We need a carrier for the limit switch of a linear stage, 300 a year, for dry rooms.

Datum: the switch's sensing centre, seen from above, with y along the travel.

- The switch is 8 x 8 x 40 mm and lies from y +4 to -36. Two M2.5 x 8 cap screws hold it at (0, -10) and (0, -30); 5.5 mm of each shank stays in the switch.
- The stage's floor has M3 threads at (10, -5) and (10, -25).
- A steel flag passes 12 mm above the floor. The switch senses it within 2.5 mm and must not touch it.
- The trip point must shift by at least 2 mm each way along y.
- Free width runs from x -9, where a lead groove begins, to x +20. From x +8 outward, a moving bracket passes 10 mm above the floor.

The only load is the pull of a lead.

Thickness sets the sensing gap. With 3 mm of plate under an 8 mm switch, the top is 11 mm above the floor and the flag passes at 1 mm, well inside 2.5 mm.

A flat plate does the whole job, so it is laser-cut from DC01 steel, tapped and zinc plated, with no bend. Steel also gives the small M2.5 threads a firm hold: the screws enter 2.5 mm and end 0.5 mm above the floor.

The floor screws pass two slots, 9.4 x 3.4 mm, which let the plate shift 3 mm each way. They lie 10 mm beside the switch's centre line, so the plate can be set with the switch in place. The plate is 22 x 44 mm, from x -6 to +16. That leaves the lead groove open and gives a 9 mm washer full support across the slot. With washer and cap head the screws reach 6.8 mm, under the passing bracket.

The part in FreeCAD (millimetres):

```python
"""Switch mount."""

import FreeCAD as App
import Part
from FreeCAD import Vector

CLEARANCE = {2.5: 2.9, 3: 3.4, 4: 4.5, 5: 5.5, 6: 6.6}
SWITCH_HOLES = [(0, -10), (0, -30)]
MOUNT, MOUNT_CENTRE, MOUNT_SLOTS, SLOT_L = (22, 44, 3), (5, -15), [(10, -5), (10, -25)], 9.4  # set by 3 each way


def slot(x, y, length, width, height):
    r = width / 2
    h = length / 2 - r
    outline = Part.Wire([
        Part.LineSegment(Vector(x + r, y - h, 0), Vector(x + r, y + h, 0)).toShape(),
        Part.Arc(Vector(x + r, y + h, 0), Vector(x, y + h + r, 0), Vector(x - r, y + h, 0)).toShape(),
        Part.LineSegment(Vector(x - r, y + h, 0), Vector(x - r, y - h, 0)).toShape(),
        Part.Arc(Vector(x - r, y - h, 0), Vector(x, y - h - r, 0), Vector(x + r, y - h, 0)).toShape(),
    ])
    return Part.Face(outline).extrude(Vector(0, 0, height))


def tapped(top, places, d, depth):
    return [Part.makeCylinder(d / 2, depth, Vector(x, y, top - depth)) for x, y in places]


corner = Vector(MOUNT_CENTRE[0] - MOUNT[0] / 2, MOUNT_CENTRE[1] - MOUNT[1] / 2, 0)
mount = Part.makeBox(*MOUNT, corner)
mount = mount.makeFillet(2, [e for e in mount.Edges if abs(e.BoundBox.ZLength - MOUNT[2]) < 0.01])

for x, y in MOUNT_SLOTS:
    mount = mount.cut(slot(x, y, SLOT_L, CLEARANCE[3], MOUNT[2]))
for hole in tapped(MOUNT[2], SWITCH_HOLES, 2.5, MOUNT[2]):
    mount = mount.cut(hole)

result = mount
Part.show(result)
```
